Design the holder that carries the battery under a small quadcopter, with the camera hung below it. Datum: the craft's centre and the chassis's flat underside, z = 0, x forward.

The chassis has pilots for four 1.7 x 6 screws at x = ±8.5, y = ±16.7, and two 3.6 mm holes at x = 0, y = ±15.4. The pack is 43 x 25 x 8.5 mm, centred at x = -6, with its leads at the rear. A foam pad on the chassis, 3 mm thick when free, presses it down with up to 6 N. Users change packs by hand from behind, and must not be tempted to pull on the leads.

The camera is 11 mm deep and hangs from two 1.7 x 6 screws, driven from below at x = 0, y = ±15.4. It should stay 6 mm above the ground, which is at z = -29.3. Build rate: 100,000 a year.

Height is the tight dimension: 29.3 - 11 - 6 leaves 12.3 mm for the cage. A 1 mm floor under the cell, with the foam squeezed to 2.2 mm, uses 11.7 mm.

A latch would be one more piece. Instead the floor runs on behind the walls as a springy tongue 12 mm wide, with a 0.5 mm lip behind the cell. The lip has 20 degree ramps on both sides, so a firm push or pull carries the pack over it. The side walls stop 11 mm short of the pack's tail, which gives finger and thumb a hold on the cell itself.

Two columns beside the bay take the camera's screws at their feet. Their heads are 3.4 mm pegs that locate the cage in the chassis, and a 1.2 mm flange carries the four fixing screws. A window in the floor saves weight. The piece is moulded in ABS without slides. The wall ends are raked, so the two halves of the mould can close along them.

The model, in CadQuery:

```python
"""Battery cage. Here z = 0 is the ground; the chassis's underside, the brief's z = 0, lies at FLOOR_Z = 29.3."""

import math
import cadquery as cq

ARM_Z = 32  # axis of the arms
DRAFT, FINE_DRAFT = 1, 0.7
WALL, ROOT_R = 1, 0.4  # ROOT_R rounds the floors of pockets
LEAD_IN = 0.3
BODY_SCREW = dict(d=1.7, length=6, head=3.2, high=1.4, pilot=1.35, clear=2.1)
ARM_W = 3
SOCKET_WALL = 1.2
WINDOW_R = 2
FLOOR_Z = ARM_Z - ARM_W / 2 - SOCKET_WALL
CELL_L = 43
CELL_W = 25
CELL_T = 8.5
CELL_X = -6
BAY_PLAY, BAY_WALL = 0.6, 1
TONGUE_W, BAY_LIP, BAY_LIP_L, LIP_RAMP = 12, 0.5, 3.4, 20  # a springy tongue of the floor, and its lip behind the cell
FOAM_T = 3
FOAM_SQUEEZE = 0.8
EAR_SCREWS = (17, 33.4)
EAR_L = 24
EAR_W = 39
EAR_T = 1.2
COLUMN_Y, COLUMN_D, COLUMN_BORE, COLUMN_PEG = 15.4, 4.2, 1.8, 3.4
GRIP_L, GRIP_RAKE = 11, 2  # so much of the cell's tail stands clear of the walls, for finger and thumb
BAY_WINDOW, BAY_WINDOW_X = (20, 17), 1
BAY_Z = FLOOR_Z - (FOAM_T - FOAM_SQUEEZE) - CELL_T


def lean(height, angle=DRAFT):
    return abs(height) * math.tan(math.radians(angle))


def turned(*profile):
    """A solid of revolution about Z through (r, z) points."""
    return cq.Workplane("XZ").polyline(profile).close().revolve(360, (0, 0, 0), (0, 1, 0))


def peg(d, z0, z1, draft=DRAFT, tip=0):
    """A round boss or pin, d across at z0, that narrows toward z1 and ends in a chamfer of tip."""
    r, way = d / 2 - lean(z1 - z0, draft), math.copysign(1, z1 - z0)
    end = [(r, z1 - way * tip), (r - tip, z1)] if tip else [(r, z1)]
    return turned((0, z0), (d / 2, z0), *end, (0, z1))


def bore(d, z0, z1, draft=0, mouth=LEAD_IN):
    """The room of a hole that is entered at z0, with its lead-in."""
    way = math.copysign(1, z1 - z0)
    return turned((0, z0), (d / 2 + mouth, z0), (d / 2, z0 + way * mouth), (d / 2 - lean(z1 - z0, draft), z1), (0, z1))


def pilot(screw, z0, z1):
    """The cored hole for a thread-forming screw, at its size half way down."""
    return bore(screw["pilot"] + lean(z1 - z0, FINE_DRAFT), z0, z1, FINE_DRAFT)


def drafted(plan, z0, z1, draft=DRAFT):
    """A sketch drawn from z0 to z1, narrowing on the way."""
    plane = cq.Plane(origin=(0, 0, z0), xDir=(1, 0, 0), normal=(0, 0, math.copysign(1, z1 - z0)))
    return cq.Workplane(plane).placeSketch(plan).extrude(abs(z1 - z0), taper=draft)


def oblong(x0, x1, width, corner=0):
    plan = cq.Sketch().push([((x0 + x1) / 2, 0)]).rect(x1 - x0, width).reset()
    if corner:
        plan = plan.vertices().fillet(corner).reset()
    return plan


def bar(plan, z0, z1, edge, draft=DRAFT):
    """A drafted block, drawn downward, whose two long edges at z1 are rounded."""
    return drafted(plan, z0, z1, draft).faces("<Z").edges("|X").fillet(edge)


COLUMNS = [(0, COLUMN_Y), (0, -COLUMN_Y)]
BAY_FRONT, BAY_REAR = CELL_X + CELL_L / 2 + BAY_PLAY / 2, CELL_X - CELL_L / 2 - BAY_PLAY / 2 - BAY_LIP_L
WALLS_END = CELL_X - CELL_L / 2 + GRIP_L


def bay_body():
    """The battery cage before it is hollowed."""
    return bar(oblong(BAY_REAR, BAY_FRONT + BAY_WALL + lean(FLOOR_Z - BAY_Z), CELL_W + 2 * (BAY_PLAY + BAY_WALL)), FLOOR_Z, BAY_Z - BAY_WALL, ROOT_R + BAY_WALL)


def behind_walls(rear, width):
    """What lies behind the raked ends of the cage's walls."""
    bottom = BAY_Z - BAY_WALL
    return (
        cq.Workplane("XZ")
        .polyline([(rear, bottom), (WALLS_END, bottom), (WALLS_END + GRIP_RAKE, FLOOR_Z), (rear, FLOOR_Z)])
        .close()
        .extrude(width / 2, both=True)
    )


def cell_grip():
    """What the cage lacks beside the cell's tail, so that the cell is drawn out by its sides and not by its leads: only the tongue is left."""
    tongue = drafted(oblong(BAY_REAR, 0, TONGUE_W, WINDOW_R), BAY_Z - BAY_WALL, FLOOR_Z)
    return behind_walls(BAY_REAR - WALL, EAR_W).cut(tongue)


bottom = BAY_Z - BAY_WALL
cage = bay_body().union(drafted(oblong(-EAR_L / 2, EAR_L / 2, EAR_W, WINDOW_R), FLOOR_Z, FLOOR_Z - EAR_T))

for x, y in COLUMNS:  # the camera screws into their feet, and their heads locate in the chassis
    cage = (
        cage.union(peg(COLUMN_D, FLOOR_Z, bottom, FINE_DRAFT).translate((x, y, 0)))
        .union(peg(COLUMN_PEG, FLOOR_Z, FLOOR_Z + WALL, 0, tip=LEAD_IN / 2).translate((x, y, 0)))
        .cut(pilot(BODY_SCREW, bottom, bottom + BODY_SCREW["length"]).translate((x, y, 0)))
        .cut(peg(COLUMN_BORE, FLOOR_Z + WALL, bottom + BODY_SCREW["length"], FINE_DRAFT).translate((x, y, 0)))
    )

cage = cage.cut(bar(oblong(BAY_REAR - WALL, BAY_FRONT + lean(FLOOR_Z - BAY_Z), CELL_W + 2 * BAY_PLAY), FLOOR_Z, BAY_Z, ROOT_R))
cage = cage.cut(cell_grip())

# the lip behind the cell, with a ramp on each side
first, last, run = BAY_REAR + LEAD_IN, BAY_REAR + BAY_LIP_L, lean(BAY_LIP, 90 - LIP_RAMP)
lip = (
    cq.Workplane("XZ")
    .polyline([(first, BAY_Z), (last, BAY_Z), (last - run, BAY_Z + BAY_LIP), (first + run, BAY_Z + BAY_LIP)])
    .close()
    .extrude(TONGUE_W / 2 - WINDOW_R, both=True)
)
cage = cage.union(lip)

window = (
    cq.Workplane("XY", origin=(BAY_WINDOW_X, 0, bottom))
    .rect(*BAY_WINDOW)
    .extrude(BAY_WALL)
    .edges("|Z")
    .fillet(WINDOW_R)
)
cage = cage.cut(window)

ear_holes = (
    cq.Workplane("XY", origin=(0, 0, FLOOR_Z))
    .rarray(*EAR_SCREWS, 2, 2)
    .circle(BODY_SCREW["clear"] / 2)
    .extrude(-EAR_T)
)
cage = cage.cut(ear_holes)

result = cage
```
